Two shells clamp an ultrasound probe to a robot's force sensor. This is the shell on the cable's side.

Datum: x from the tool flange's face along the probe, y across, z = 0 where the shells meet.

- Stub: face at x = 72.5; tenon 48 (y) × 34 (z) × 9; a 4 mm pin stands 3 mm out of its side at x = 77, y = −19.5. The shells must grip the tenon.
- Probe: 24 thick, x = 111 to 234. Outline: R19 at (130, 0), hollow R42 at (172, ±58), R8 at (218, ±25), R50 at (184, 0). Ridge 4 thick and 2.5 proud, at x = 123.5 to 136.5, y = 19.
- Foam pads, 20 (x) × 22 (y) × 3 mm, at x = 132 and 194 on both faces, squeezed by 30%.
- Other shell: M3 screws at (88, ±24), (172, ±22.5).
- Cable Ø6 leaves sideways at x = 90; its plug, 60 × 28, stays on. A clip-on relief sleeve round it has a rubber neck Ø8.3, 4 long, which this shell must pinch.
- At least 20 mm of the probe stays free.
- Loads: 30 N along the probe, 50 N in any direction.
- Ten a year.

The inside copies a curved probe, so the shell is powder printed in PA12.

The pocket follows the probe's outline with 0.4 mm of play. Pushed, the probe meets the pocket's end after 0.4 mm; pulled, its ridge meets the end of the groove after 0.6 mm. The waist alone tapers by only 4° a side and would let it slide 5 mm. Across its faces only the foam holds the probe: 50 N at the tip puts 50 × 102 / 62 = 82 N on the two pads at x = 194. To stay in touch, each must press with at least 41 N at 30% squeeze, or about 0.1 MPa on its 440 mm², so the foam must be a firm one. The pocket is 12 + 0.7 × 3 = 14.1 mm deep, which sets the squeeze. Two 8 mm lands at the lower screws meet the other shell and fix that depth. The upper seam stays 0.4 mm open, so the upper screws really grip the tenon.

A groove for the ridge and a hole for the off-centre pin let probe and holder go together only one way round.

The cable's slot is 8 mm wide and open at the top, as the plug would never pass a hole. Screws bite into metal inserts in 4 mm holes, which outlast threads in nylon.

A scoop outside gives fingers a hold; 3.9 mm of wall is left under it. The shell ends at x = 209, so 25 mm of the probe stays free.

The model, in CadQuery:

```python
"""Holder back."""

import math
import cadquery as cq

DOWEL_D = 4
ADAPTER_T = 20
SENSOR_L = 45
SENSOR_PLATE_T = 5
STUB_Z = ADAPTER_T + SENSOR_L + SENSOR_PLATE_T
STUB_T = 2.5
TENON = (48, 34, 9)
TENON_DOWEL = -19.5  # on one side only, so that the holder goes on one way
HOLDER_X = STUB_Z + STUB_T
HOLDER_ROWS = [(HOLDER_X, -31, 31, -25, 25, 4.5, 0), (98, -32, 32, -25, 25, 4.5, 0), (120, -29, 29, -23, 23, 4.5, 0), (172, -29, 29, -22, 22, 4.5, 0),
               (192, -37, 37, -23, 23, 4.5, 0), (201, -37, 37, -23, 23, 4.5, 0), (209, -34, 34, -20, 20, 4.5, 0)]
HOLDER_SCOOP = [(128, 39, 21), (176, 39, 21)]
HOLDER_SCREWS = [(88, 24), (88, -24), (172, 22.5), (172, -22.5)]
HOLDER_SEAM = 0.4
INSERT_D = 4
INSERT_L = 6
HOLDER_NOTCH, HOLDER_NOTCH_Y = (5, 6), (29.5, 27)  # notches beside the upper and the lower screws: wide, from the seam; their floors
PROBE_X, PROBE_HALF, PROBE_RIDGE = 234, 12, [(126, 19, 2.5), (134, 19, 2.5)]
LINER_T = 3
PROBE_SEAT = PROBE_HALF + 0.7 * LINER_T  # the foam, squeezed by 30%, grips with about 250 N
PROBE = [(130, 0, 19), (172, -58, -42), (218, -25, 8), (PROBE_X - 50, 0, 50), (218, 25, 8), (172, 58, -42)]
PROBE_CABLE_X = 90
PROBE_NOTCH_W = 8


def outline(chain, inset=0, plane="XY"):
    """The closed outline around a chain of circles, drawn in by inset; a negative radius bends inwards."""
    chain = [(x, y, r - inset) for x, y, r in chain]
    angles = [math.atan2(y1 - y0, x1 - x0) - math.acos((r0 - r1) / math.hypot(x1 - x0, y1 - y0))
              for (x0, y0, r0), (x1, y1, r1) in zip(chain, chain[1:] + chain[:1])]
    arcs = [[(x + r * math.cos(a), y + r * math.sin(a)) for a in (angles[k - 1], angles[k])]
            for k, (x, y, r) in enumerate(chain)]
    sketch = cq.Workplane(plane).moveTo(*arcs[0][1])
    for start, end in arcs[1:] + arcs[:1]:
        sketch = sketch.lineTo(*start).tangentArcPoint(end, relative=False)
    return sketch.close()


def section(x, y0, y1, z0, z1, n, mid):
    """The outline across X at x: y0 to y1 wide at height mid, z0 to z1 high; n is 2 for an ellipse and 6 for nearly square."""
    y, half, edges = (y0 + y1) / 2, (y1 - y0) / 2, []
    for high in (z1 - mid, z0 - mid):
        turns = [k * math.pi / 400 for k in range(401)]
        rise = [abs(math.sin(t)) ** (2 / n) if 0 < k < 400 else 0 for k, t in enumerate(turns)]
        fine = [cq.Vector(x, y + half * math.copysign(abs(math.cos(t)) ** (2 / n), math.cos(t)), mid + high * r) for t, r in zip(turns, rise)]
        run = [0]
        for a, b in zip(fine, fine[1:]):
            run.append(run[-1] + (b - a).Length)
        points = [fine[0]]
        for k in range(1, 12):
            s = run[-1] * k / 12
            i = sum(r <= s for r in run) - 1
            points.append(fine[i] + (fine[i + 1] - fine[i]) * ((s - run[i]) / (run[i + 1] - run[i])))
        points.append(fine[-1])
        ways = [cq.Vector(0, 0, way * high).normalized() * (run[-1] / 12) for way in (1, -1)]
        edges.append(cq.Edge.makeSpline(points, tangents=ways, parameters=list(range(13)), scale=False))
    return cq.Wire.assembleEdges(edges)


def even(rows):
    """Rows at even steps, on curves that pass through the given ones and never overshoot them."""
    steps = [math.hypot(b[0] - a[0], max(abs(v - u) for u, v in zip(a[1:5], b[1:5]))) for a, b in zip(rows, rows[1:])]
    rates = [[(v - u) / h for u, v in zip(a, b)] for a, b, h in zip(rows, rows[1:], steps)]
    slopes = [rates[0], *([2 * p * q / (p + q) if p * q > 0 else 0 for p, q in zip(a, b)] for a, b in zip(rates, rates[1:])), rates[-1]]
    out, count = [], 20
    for i in range(count):
        s, k = i * sum(steps) / (count - 1), 0
        while k < len(steps) - 1 and s > steps[k]:
            s, k = s - steps[k], k + 1
        t, h = s / steps[k], steps[k]
        out.append([(1 + 2 * t) * (1 - t) ** 2 * a + t * (1 - t) ** 2 * h * p + t * t * (3 - 2 * t) * b + t * t * (t - 1) * h * q
                    for a, b, p, q in zip(rows[k], rows[k + 1], slopes[k], slopes[k + 1])])
    return out


def body(rows):
    """A smooth solid along X through rows."""
    return cq.Workplane(obj=cq.Solid.makeLoft([section(*r) for r in even(rows)]))


def block(x0, x1, width, z0, z1):
    """A box from x0 to x1 and from z0 to z1, centred across Y."""
    return cq.Workplane("XY", origin=(x0, 0, z0)).box(x1 - x0, width, z1 - z0, centered=(False, True, False))


def holder_half():
    """The upper screws squeeze the stub's tenon across an open seam; the lower ones close on lands, which set the squeeze of the liners."""
    length, width, height = TENON
    notch_w, notch_z = HOLDER_NOTCH
    half = (
        body(HOLDER_ROWS)
        .intersect(block(0, 300, 100, HOLDER_SEAM / 2, 40))
        .union(cq.Workplane("XY").pushPoints(HOLDER_SCREWS[2:]).circle(8 / 2).extrude(1))
        .cut(outline(HOLDER_SCOOP, plane="XZ").extrude(50, both=True))
        .cut(outline(PROBE, -0.4).extrude(PROBE_SEAT))
        .cut(outline(PROBE_RIDGE, -0.6).extrude(3))  # the probe goes in with its orientation ridge on this side only
        .cut(block(0, HOLDER_X + height + 0.4, length + 0.4, 0, width / 2))
        .cut(block(HOLDER_X + height, 114, 12, 0, 13))
        .cut(cq.Workplane("XY").center(HOLDER_X + height / 2, TENON_DOWEL).circle((DOWEL_D + 0.2) / 2).extrude(width / 2 + 3.6))
    )
    for (x, _), floor in zip(HOLDER_SCREWS[::2], HOLDER_NOTCH_Y):
        notch = cq.Workplane("XY").box(notch_w, 40 - floor, 30 - notch_z).edges("|Y").fillet(1)
        for side in (1, -1):
            half = half.cut(notch.translate((x, side * (floor + 40) / 2, (notch_z + 30) / 2)))
    return half


half = (
    holder_half()
    .cut(cq.Workplane("XY").pushPoints(HOLDER_SCREWS).circle(INSERT_D / 2).extrude(INSERT_L + 3))
    # open at the top: the cable is laid in with its plug on
    .cut(cq.Workplane("XY").center(HOLDER_X, 0).slot2D(2 * (PROBE_CABLE_X + 4 - HOLDER_X) + PROBE_NOTCH_W, PROBE_NOTCH_W).extrude(30))
)

result = half.mirror("XY")
```
